Design the right-hand side wall of a timber grab's frame; a mirrored one stands opposite. Origin midway between the jaw pivots, y away from the nose, z up.

- Jaw pins of 45 mm at y ±260, z 0. Here the wall's inner face is 88 mm from the mid-plane. Up to 155 kN per wall, outward along y. Round each pin a 10 mm pad is welded to the wall's outer face and a 6 mm boss to its inner face; both share the load.
- Cylinder pin of 35 mm at (-340, 190). Here the inner face is 64 mm from the mid-plane. 48 kN.
- An M10 screw at (-285, 219) locks that pin.
- The hood's underside is level at z 285, falls at 12.5° from y -108 to the nose, and returns under it as a chin at 38°. The nose is upright, its inner face at y -383, and the bends' inside radius is 23 mm. The chin's outer face runs from (-393, 152), a corner before rounding, to (-289, 71).
- A bolt head with a 30 mm washer hangs 13 mm below the hood at y 0, 86.5 mm from the mid-plane.
- A spanner must reach hose couplings in the middle, near z 260.
- Logs may rise to z -110.

Yearly need: 300.

The two pin regions lie in planes 24 mm apart. Two opposite 16° bends in one 10 mm S355 plate make that step without a seam between cylinder and jaw pins. Both bend lines are straight and clear of the bores, so an ordinary press brake can form them, with a 25 mm inside radius. The same laser-cut blank, bent the other way, makes the opposite wall.

The outline follows the hood's underside, rounds each jaw pivot at 50 mm and ends at z -96, above the logs.

At a jaw pin the plate alone would bear 155 000 / (45 × 10) = 344 MPa, about the yield of S355. With pad and boss 26 mm of steel bears the pin, at 155 000 / (45 × 26) = 132 MPa, so the wall must not be loaded without them.

One window does two jobs. It is about 80 mm wide near z 260, where the spanner goes in, and its top is open to the hood over 66 mm, because the bolt head would otherwise hit the wall.

The pin bores are reamed in line with the opposite wall after welding. The nose bore has a 1 mm lead-in on its outer side for the pin.

The model, in FreeCAD:

```python
"""Right wall.

x and y here are the brief's y and z. z runs outward from the inner face at the jaw pins, 88 mm from the mid-plane.
"""

import math
import FreeCAD as App
import Part
from FreeCAD import Vector

PIVOT_Y = 260
NOSE_PIN = (-340, 190)
PLATE = 10
K_FACTOR, K_ROLLED = 0.43, 0.5  # where the neutral line lies in a bend
TOP, BOTTOM = 295, -96
SLOPE_Y, CORNER_Y, CORNER_R, LOBE_R = 113, 184, 6, 50
CREASE_Y, CREASE_ANGLE, CREASE_R, JOGGLE = -100, 16, 25, 24  # the walls step in toward the nose by two straight bends
WINDOW_Z, WINDOW_R, WINDOW_TOP_Y, WINDOW_TOP_R, WINDOW_LINTEL = 142, 50, 26, 14, 4
HOOD_END, HOOD_R, NOSE_Y, CHIN_Z = 108, 23, -393, 152
HOOD_SLOPE, CHIN_SLOPE, CHIN_LENGTH = 12.5, 38, 132
HOOD_TAPER = 135
MOUTH = 1
MAIN_D = 45
PIN_D = 35
FLAG_BOLT = 62
NOSE_FLAG_ANGLE = 28
SCREW_D = 10
REACH = 999  # beyond the part on every side


def polar(length, angle, start=(0, 0)):
    return start[0] + length * math.cos(math.radians(angle)), start[1] + length * math.sin(math.radians(angle))


def bearing(a, b):
    return math.degrees(math.atan2(b[1] - a[1], b[0] - a[0]))


def flank(a, b):
    """The straight edge from circle a to circle b of an outline: its outward angle and its two ends."""
    angle = bearing(a, b) - math.degrees(math.acos((a[2] - b[2]) / math.dist(a[:2], b[:2])))
    return angle, polar(a[2], angle, a), polar(b[2], angle, b)


def belt(*circles):
    """An outline of arcs and tangents, anticlockwise round circles (x, y, radius); a radius of 0 is a corner."""
    flanks = [flank(a, b) for a, b in zip(circles, circles[1:] + circles[:1])]
    edges = []
    for circle, before, after in zip(circles, flanks[-1:] + flanks[:-1], flanks):
        if circle[2]:
            way = math.copysign(1, circle[2])
            turn = way * (way * (after[0] - before[0]) % 360)
            middle = polar(circle[2], before[0] + turn / 2, circle)
            edges.append(Part.Arc(Vector(*before[2], 0), Vector(*middle, 0), Vector(*after[1], 0)).toShape())
        edges.append(Part.LineSegment(Vector(*after[1], 0), Vector(*after[2], 0)).toShape())
    return Part.Face(Part.Wire(edges))


def allowance(angle, radius):
    """The length of plate that a bend takes."""
    return math.radians(abs(angle)) * (radius + (K_FACTOR if radius <= 3 * PLATE else K_ROLLED) * PLATE)


def folded(blank, *bends):
    """A blank of plate, bent. Each bend: a point of its line, the heading square to it, the angle downward, the inside radius."""
    solids, place, rest = [], App.Placement(), blank.extrude(Vector(0, 0, PLATE))
    for at, heading, angle, radius in bends:
        line = App.Placement(Vector(*at, 0), App.Rotation(Vector(0, 0, 1), heading))
        half = allowance(angle, radius) / 2
        centre = Vector(-half, 0, -radius if angle > 0 else PLATE + radius)
        local = blank.transformed(line.inverse().toMatrix())

        def beside(x):
            box = Part.makeBox(REACH, 2 * REACH, 2 * REACH, Vector(x, -REACH, -REACH))
            return rest.common(box.transformed(line.toMatrix()))

        def span(share):
            x = half * (2 * share - 1)
            cut = local.common(Part.makeLine(Vector(x, -REACH, 0), Vector(x, REACH, 0)))
            ys = [v.Y for v in cut.Vertexes]
            return min(ys), max(ys)

        def section(low, high, share):
            corners = [Vector(-half, low, 0), Vector(-half, high, 0), Vector(-half, high, PLATE), Vector(-half, low, PLATE)]
            return Part.makePolygon(corners + corners[:1]).rotated(centre, Vector(0, 1, 0), angle * share)

        solids.append(beside(-half - REACH).transformed(place.toMatrix()))

        shares = (0, 0.5, 1)
        spans = [span(share) for share in shares]
        end = spans[1][1]
        square = abs(spans[0][1] - spans[2][1]) < 0.001
        extra = PLATE if square else 0
        arc = Part.makeLoft([section(low, high + extra, share) for (low, high), share in zip(spans, shares)], True)
        if square:  # an edge square to the bend stays in one plane
            arc = arc.common(Part.makeBox(2 * REACH, REACH + end, 2 * REACH, Vector(-REACH, -REACH, -REACH)))
        solids.append(arc.transformed((place * line).toMatrix()))

        rest = beside(half)
        turn = App.Placement(centre, App.Rotation(Vector(0, 1, 0), angle))
        back = App.Placement(Vector(-half, 0, -centre.z), App.Rotation())
        place = place * line * turn * back * line.inverse()
    solids.append(rest.transformed(place.toMatrix()))
    return solids[0].multiFuse(solids[1:]).removeSplitter()


def rims(part, d):
    return [e for e in part.Edges if isinstance(e.Curve, Part.Circle) and abs(2 * e.Curve.Radius - d) < 0.001]


WIDE_PIVOT, NARROW_PIVOT = (PIVOT_Y, 0), (-PIVOT_Y, 0)
UNDER = TOP - PLATE


def set_back(angle, radius=HOOD_R + PLATE):
    return radius * math.tan(math.radians(angle / 2))


HOOD_ANGLES = (HOOD_SLOPE, 90 - HOOD_SLOPE, 90 - CHIN_SLOPE)
BROW = (NOSE_Y, TOP + (NOSE_Y + HOOD_END) * math.tan(math.radians(HOOD_SLOPE)))
LEAN, CREASE_HALF, CREASE_AT, CREASE_HEADING = math.radians(CREASE_ANGLE), allowance(CREASE_ANGLE, CREASE_R) / 2, (CREASE_Y, UNDER), 180 - CHIN_SLOPE
RAMP = (JOGGLE - (2 * CREASE_R + PLATE) * (1 - math.cos(LEAN))) / math.sin(LEAN)  # the flat between a wall's two bends
WALL_BENDS = [(polar(ahead, CREASE_HEADING, CREASE_AT), CREASE_HEADING, way * CREASE_ANGLE, CREASE_R) for ahead, way in ((0, 1), (RAMP + 2 * CREASE_HALF, -1))]
NOSE_BOLT = polar(FLAG_BOLT, NOSE_FLAG_ANGLE, NOSE_PIN)


def unfolded(point):
    """Where a point of the side view, on a wall's outer face ahead of the crease, lies in its blank."""
    ahead = math.dist(CREASE_AT, point) * math.cos(math.radians(bearing(CREASE_AT, point) - CREASE_HEADING))
    on_ramp = (ahead + CREASE_HALF - (CREASE_R + PLATE) * math.sin(LEAN)) / math.cos(LEAN)
    beyond = RAMP * (1 - math.cos(LEAN)) + 4 * CREASE_HALF - (2 * CREASE_R + PLATE) * math.sin(LEAN)
    return polar(CREASE_HALF + on_ramp - ahead if on_ramp < RAMP else beyond, CREASE_HEADING, point)


def blank_wall():
    shoulder, temple = [polar(PLATE, 270 + HOOD_SLOPE, polar(along, 180 + HOOD_SLOPE, (-HOOD_END, TOP))) for along in (2 * PLATE, HOOD_TAPER + 2 * PLATE)]
    bend_y = NOSE_Y + PLATE + HOOD_R
    brow, jowl = (bend_y, BROW[1] - set_back(HOOD_ANGLES[1])), (bend_y, CHIN_Z + set_back(HOOD_ANGLES[2]))
    chin = polar(CHIN_LENGTH, -CHIN_SLOPE, (NOSE_Y, CHIN_Z))
    nose = [(shoulder, 0), (temple, 0), (brow, HOOD_R), (jowl, HOOD_R), (polar(PLATE, 90 - CHIN_SLOPE, chin), 0), (chin, 0)]
    horn_z = UNDER - WINDOW_TOP_R - WINDOW_LINTEL
    outline = belt((CORNER_Y, BOTTOM + CORNER_R, CORNER_R), (*WIDE_PIVOT, LOBE_R), (SLOPE_Y, UNDER, 0), (CREASE_Y + 12, UNDER, 0),
                   *[(*unfolded(at), r) for at, r in nose], (*NARROW_PIVOT, LOBE_R), (-CORNER_Y, BOTTOM + CORNER_R, CORNER_R))
    window = belt((0, WINDOW_Z, WINDOW_R), (WINDOW_TOP_Y, horn_z, WINDOW_TOP_R), (-WINDOW_TOP_Y, horn_z, WINDOW_TOP_R))
    width = 2 * WINDOW_TOP_Y + WINDOW_TOP_R
    gap = Part.makePlane(width, 2 * WINDOW_TOP_R, Vector(-width / 2, UNDER - WINDOW_TOP_R, 0))  # open for the flange bolt's head
    return outline.cut(window).cut(gap).Faces[0]


def hole(at, d):
    return Part.makeCylinder(d / 2, 200, Vector(*at, -100))


wall = folded(blank_wall(), *WALL_BENDS)
wall = wall.cut([
    hole(WIDE_PIVOT, MAIN_D),
    hole(NARROW_PIVOT, MAIN_D),
    hole(NOSE_PIN, PIN_D),
    hole(NOSE_BOLT, SCREW_D),  # M10
])
wall = wall.Solids[0]
wall = wall.makeChamfer(MOUTH, [max(rims(wall, PIN_D), key=lambda e: e.CenterOfMass.z)])

result = wall
Part.show(result)
```
